- Shows the state of a laboratory reader as a lit green triangle in the top of its housing.
- Datum: the triangle's right-angled corner, at the level of a seat inside the housing; z up, y to the rear.
- Opening: a right triangle with 12 mm legs along -x and +y, enlarged all round by 0.5 mm at the seat and slightly more at the top.
- Housing's outer surface: a dome of 2,000 mm radius, its summit at (12.5, 78, 5.5). The window must continue it without a ledge that holds dirt.
- Below the seat, a pocket follows the triangle, enlarged by 2.5 mm all round. The part goes in from there.
- An LED stands 10.4 mm below the seat at (-4, 4.5).
- Wiped with water and 70% ethanol, 15 to 35 °C.
- Yearly need: 1,500.

The window has to pass light, follow a domed surface and fit a triangular hole, which a small moulding does in one piece. Polycarbonate is transparent and tough; tinted green, it gives the signal its colour.

The triangular body fills the opening with about 0.1 mm to spare at the seat and ends on the same 2,000 mm dome as the housing, so a cloth passes over it. A flange 1.5 mm thick reaches about 1.8 mm beyond the body. It is glued against the seat from inside, where the joint is hidden, and it stops the window from coming out upwards.

The underside is cored out above the LED. This leaves side walls of about 1.5 mm and a roof of 1.7 to 2.1 mm, near enough to even to mould without sink marks in the visible face. All sides have 1° of draft.

The model, in build123d:

```python
"""Status window."""

from build123d import *

WALL = 3
DRAFT = 1
LENGTH = 341
CROWN_Z = 133.5
CROWN_R = 2000
STATUS, STATUS_SIDE, WINDOW_FLANGE = (-12.5, -78, 128), 12, 1.5
CUT, KEEP = Mode.SUBTRACT, Mode.INTERSECT


def area(x0, x1, y0, y1, radius=0, mode=Mode.ADD):
    with Locations(((x0 + x1) / 2, (y0 + y1) / 2)):
        RectangleRounded(x1 - x0, y1 - y0, radius, mode=mode) if radius else Rectangle(x1 - x0, y1 - y0, mode=mode)


def dome(inset=0):
    with BuildPart() as crown:
        with BuildSketch(Plane.XZ):
            with Locations((0, CROWN_Z - CROWN_R)):
                Circle(CROWN_R - inset)
            area(0, LENGTH, 0, CROWN_Z + 1, mode=KEEP)
        revolve(axis=Axis.Z)
    return crown.part.rotate(Axis.Z, 45)


def status_triangle(grow):
    with BuildSketch() as mark:
        Polygon((0, 0), (0, STATUS_SIDE), (-STATUS_SIDE, 0), align=None)
        offset(amount=grow)
    return mark.sketch


with BuildPart() as window:
    extrude(status_triangle(0.4), amount=2 * WALL, taper=DRAFT)
    add(dome().moved(Pos(STATUS).inverse()), mode=KEEP)
    under = Plane.XY.offset(-WINDOW_FLANGE)
    extrude(under * status_triangle(2.2), amount=WINDOW_FLANGE, taper=DRAFT)  # glued flange
    extrude(under * status_triangle(-1.1), amount=3.7, taper=DRAFT, mode=CUT)  # cored over the LED

result = window.part
```
